One half of a hand lever that shuts a clamp on a woodworking jig. The two halves enclose a pivot nut and are never opened again. Datum: the middle of the pivot's axis, on the joint plane x = 0; y along the shut handle, z along the stud, away from the board.

- Pivot nut: a barrel 13 mm across and 24 mm long, on x.
- An M8 stud passes through it along z and ends up to 39 mm beyond the axis. The lever swings 90° about the pivot without touching it, and covers its end.
- The lever presses on a flat acetal washer, 36 mm wide, with 1,000 N. It must push the washer at least 3 mm and stay shut by itself.
- Hand force: 100 N at most.
- The other half has 2.4 mm pegs, 3 mm long, at y 54 and 67, z −1, and a lip 1.2 mm high, 0.95 mm inside the outer skin.
- 20,000 a year.

The lever's inner end is an eccentric cam: a circle of 14.4 mm radius, centred 2.75 mm off the pivot. Over 90° it rises 3.5 mm. When shut, its centre is only 0.94 mm off the stud's line, so a friction of 0.94 / 23.5 = 0.04 keeps it there. The handle reaches 91 mm from the pivot; at a friction of 0.15 the hand needs about 64 N at 70 mm.

I mould the shell in 30% glass-filled nylon. The stud's slot takes 5.5 mm of this half, which leaves 6.5 mm of bore on the barrel: 500 / (13 × 6.5) = 6 MPa. The hood has a 42.5 mm radius and a 2.3 mm wall, so the stud's end sweeps inside it.

The handle is hollow and the cam is cored between ribs, to keep the walls even. Along the joint a rebate 1.4 mm deep leaves 1.15 mm of outer wall. The lip is 0.2 mm too big for it, and melts in as the halves are welded ultrasonically.

The model, in CadQuery:

```python
"""Lever right."""

import cadquery as cq
from math import atan2, cos, pi, radians, sin, sqrt, tan

FINE_DRAFT = 0.5
DRAFT = 1
PLAY = 0.2
BOLT_D = 8
CAM_HIGH, CAM_THROW, CAM_LEAD, CAM_X = 17, 2.75, 20, 14.5  # rises 3.5, and ends at a slope of 3 degrees
CAM_Y, CAM_Z = CAM_THROW * sin(radians(CAM_LEAD)), -CAM_THROW * cos(radians(CAM_LEAD))
CAM_R = CAM_HIGH + CAM_Z
PIVOT_BORE = 13.5
PIVOT_LONG = 24
LEVER_WALL = 2.3
HOOD_R, HOOD_X, HOOD_SLOT, HOOD_FRONT = 42.5, 8.2, 5.5, -6.7
HOOD_RIB, RIB_HEAD = (32.5, 25, 75), 3.5  # radius, angles
SEAM_WIDE, SEAM_DEEP = 0.8, 0.5
BOLT_ROOM = BOLT_D / 2 + 0.05
LEVER_ROWS = [(-10, 14.5, -8, 8), (-7, 16.5, -11, 10), (44, 16.5, -9.5, 8), (54, 10, -9, 7.5),
              (62, 15.5, -8.5, 7), (87, 13.5, -7, 5.5), (91, 10.5, -5.5, 4)]  # y, half width, z under, z over
HOLLOW_ROWS = [(11, 16.5, -10.5, 9.3), *LEVER_ROWS[2:-1]]
CHEEK = -11.5, 16, -2, 13.5, 5.5  # y, y, z, z, radius
CAM_CORES = [(1, 10.3, 2.6, 132, 256), (1.2, 10.8, 3.4, 292, 350),
             (0, 10.1, 2.6, 20, 104), (-4, 12.6, 3, 0, 27)]  # drop, radius, width, angles
PEGS, PEG_D, PEG_LONG = [(54, -1), (67, -1)], 2.4, 3
WELD_DEEP = 1.2
WELD_FROM = 10


def span(x0, x1, y0, y1, radius=0):
    """A rectangle by its limits."""
    outline = (
        cq.Workplane("YZ")
        .center((x0 + x1) / 2, (y0 + y1) / 2)
        .rect(abs(x1 - x0) - 2 * radius, abs(y1 - y0) - 2 * radius)
    )
    return outline.offset2D(radius) if radius else outline


def slot_arc(x, drop, radius, wide, start, end):
    """A curved slot with round ends, at this height over the seam."""
    start, end = radians(start), radians(end)
    middle = (start + end) / 2

    def at(r, angle, along=0):
        return (r * cos(angle) - along * sin(angle), r * sin(angle) + along * cos(angle) - drop)

    inner, outer = radius - wide / 2, radius + wide / 2
    return (
        cq.Workplane("YZ", origin=(x, 0, 0))
        .moveTo(*at(outer, start))
        .threePointArc(at(outer, middle), at(outer, end))
        .threePointArc(at(radius, end, wide / 2), at(inner, end))
        .threePointArc(at(inner, middle), at(inner, start))
        .threePointArc(at(radius, start, -wide / 2), at(outer, start))
        .close()
    )


def hood_outline(x):
    """The drafted edge of the hood, at this height over the seam."""
    inset = x * tan(radians(2 * DRAFT))
    radius, front, corner = HOOD_R - inset, HOOD_FRONT + inset, 1.5 - inset
    corner_y = front + corner
    corner_z = sqrt((radius - corner) ** 2 - corner_y ** 2)
    angle = atan2(corner_z, corner_y)
    middle = (angle + pi) / 2
    return (
        cq.Workplane("YZ", origin=(x, 0, 0))
        .moveTo(front, inset)
        .lineTo(sqrt(radius ** 2 - inset ** 2), inset)
        .threePointArc((radius * cos(pi / 4), radius * sin(pi / 4)), (radius * cos(angle), radius * sin(angle)))
        .threePointArc((corner_y + corner * cos(middle), corner_z + corner * sin(middle)), (front, corner_z))
        .close()
    )


def handle(rows, inset):
    """Half the handle, lofted through its rows, with draft away from the seam."""
    sections = []
    for y, half, under, over in rows:
        half, under, over = half - inset, under + inset, over - inset
        lean = half * tan(radians(2 * DRAFT))
        fan = (y - 40) / 1000  # drafts both ends
        plane = cq.Plane(origin=(0, y, 0), xDir=(1, -fan, 0), normal=(-fan, -1, 0))
        section = (
            cq.Sketch()
            .polygon([(0, under), (half, under + lean), (half, over - lean), (0, over), (0, under)])
            .vertices(">X")
            .fillet(3.3 - inset)
        )
        sections.append(section.moved(plane.location))
    return cq.Workplane("XY").placeSketch(*sections).loft(ruled=True)


def seam_outline(inset, deep):
    """Hood and handle where the shells meet, so far inside their skin."""
    (start, *first), (end, *last) = HOLLOW_ROWS[0], LEVER_ROWS[-1]
    rows = [(start + 2, *first), *HOLLOW_ROWS[1:], (end - inset, *last)]
    points = [(y, under + inset) for y, _, under, _ in rows]
    points += [(y, over - inset) for y, _, _, over in rows[::-1]]
    return (
        span(HOOD_FRONT + inset, end, WELD_FROM, end).extrude(deep)
        .union(span(start + 2, end, 0, end).extrude(deep))
        .intersect(cq.Workplane("YZ").circle(HOOD_R - inset).extrude(deep))
        .union(cq.Workplane("YZ").polyline(points).close().extrude(deep))
    )


def lever_half():
    posts = cq.Workplane("YZ").pushPoints(PEGS).circle(PEG_D / 2 + 1).extrude(CAM_X, taper=-FINE_DRAFT)
    hollow = handle(HOLLOW_ROWS, LEVER_WALL).cut(posts)

    # covers the end of the bolt
    hood = cq.Solid.makeLoft([hood_outline(0).val(), hood_outline(HOOD_X).val()], True)
    lever = cq.Workplane(obj=hood).faces(">X").edges().fillet(1)
    lever = lever.union(handle(LEVER_ROWS, 0))

    # curved rib on the hood, with a pointed head
    rib = slot_arc(HOOD_X, 0, HOOD_RIB[0], 2, *HOOD_RIB[1:]).extrude(0.6)
    head = (
        cq.Workplane("YZ", origin=(HOOD_X, 0, 0))
        .transformed(rotate=(0, 0, HOOD_RIB[2] + 90))
        .center(0, -HOOD_RIB[0])
        .polygon(3, 2 * RIB_HEAD)
        .extrude(0.6)
    )
    lever = lever.union(rib.union(head))

    # eccentric cam, and the cheek over it
    cam = (
        cq.Workplane("YZ")
        .center(CAM_Y, CAM_Z)
        .circle(CAM_R + HOOD_SLOT * tan(radians(FINE_DRAFT)))
        .extrude(CAM_X, taper=FINE_DRAFT)
    )
    cheek = span(*CHEEK).extrude(CAM_X, taper=FINE_DRAFT)
    lever = lever.union(cam.union(cheek)).cut(hollow)

    # the cam is cored round its hub, between ribs
    core_deep = CAM_X - LEVER_WALL
    for drop, radius, wide, start, end in CAM_CORES:
        narrow = wide - 2 * core_deep * tan(radians(DRAFT))
        core = cq.Solid.makeLoft([
            slot_arc(0, drop, radius, wide, start, end).val(),
            slot_arc(core_deep, drop, radius, narrow, start, end).val(),
        ], True)
        lever = lever.cut(cq.Workplane(obj=core))

    # what the bolt sweeps; its ends stop the lever
    sweep = (
        cq.Workplane("YZ")
        .circle(HOOD_R - LEVER_WALL)
        .extrude(HOOD_SLOT, taper=DRAFT)
        .intersect(span(-BOLT_ROOM, HOOD_R, -BOLT_ROOM, HOOD_R).extrude(HOOD_SLOT, taper=DRAFT))
        .union(span(-HOOD_R, BOLT_ROOM, -HOOD_R, BOLT_ROOM).extrude(HOOD_SLOT, taper=DRAFT))
        .union(span(-HOOD_R, HOOD_FRONT, 0, HOOD_R).extrude(HOOD_SLOT, taper=DRAFT))
    )
    lever = lever.cut(sweep)

    bore = cq.Workplane("YZ").circle(PIVOT_BORE / 2).extrude(PIVOT_LONG / 2 + PLAY, taper=0.6 * DRAFT)
    lever = lever.cut(bore)

    # groove along the seam
    groove = seam_outline(-1, SEAM_WIDE / 2).cut(seam_outline(SEAM_DEEP, SEAM_WIDE / 2))
    return lever.cut(groove)


# rebate for the lip, with room for the melt
rebate = seam_outline(LEVER_WALL / 2, WELD_DEEP + PLAY).cut(
    cq.Workplane("YZ").pushPoints(PEGS).circle(PEG_D).extrude(WELD_DEEP + PLAY)
)
peg_holes = cq.Workplane("YZ").pushPoints(PEGS).circle((PEG_D + PLAY) / 2).extrude(PEG_LONG + 0.5)

result = lever_half().cut(rebate).cut(peg_holes)
```
